At the top of the grab's hanger two bearing hubs sit on one swing pin. They need a rigid tie between them, so that their bores stay in line and the hanger becomes a closed frame.

Take the middle of the pin as datum. The hubs' inner faces are at ±165 mm. Each is flat out to 159 mm in diameter, bored 72 mm, and of S355. The pin, 59.8 mm in diameter, passes through the middle and must not be touched. The frame can put up to 4.2 kN m of bending into the tie. It is outdoors all year. One per grab, 200 a year.

The pin has to pass through, and the bending can come from any side, so the section is a round tube. S355 tube of 140 × 8 mm is sawn to 330 mm, the distance between the hubs, and needs no other machining.

Its section modulus is about 103,600 mm³, so 4.2 kN m gives 41 MPa. The diameter is set by the weld rather than by strength: on a flat face of 159 mm it leaves a ledge 9.5 mm wide all round for the fillet. The 124 mm inside clears the 59.8 mm pin by 32 mm. The hubs are bored in line after welding, which removes the distortion.

The part in build123d (millimetres):

```python
"""Hanger tube."""

from math import dist
from build123d import *

HANGER_CHEEK_X = 205
HUB_COLLAR = (165, 40)
HANGER_TUBE = (140, 8)


def chain(spots):
    """The face inside a closed run of arcs (start, middle, end) and points, joined by straight lines."""
    edges = []
    for here, after in zip(spots, spots[1:] + spots[:1]):
        if len(here) == 3:
            edges.append(Edge.make_three_point_arc(*here))
        if dist(here[-1], after[0]) > 1e-6:
            edges.append(Edge.make_line(here[-1], after[0]))
    face = Face(Wire(edges))
    return face if face.normal_at().Z > 0 else -face


def turned(outside, inside=None):
    """The half section between two turned contours, ready to revolve about Z."""
    inside = inside or [(0, outside[0][1]), (0, outside[-1][1])]
    return Plane.XZ * chain([((d / 2, z),) for d, z in [*outside, *inside[::-1]]])


def ring(outside, inside, start, end):
    return turned([(outside, start), (outside, end)], [(inside, start), (inside, end)])


HUB_START = HANGER_CHEEK_X - HUB_COLLAR[1]

with BuildPart() as tube:
    revolve(ring(HANGER_TUBE[0], HANGER_TUBE[0] - 2 * HANGER_TUBE[1], -HUB_START, HUB_START))

result = tube.part
```
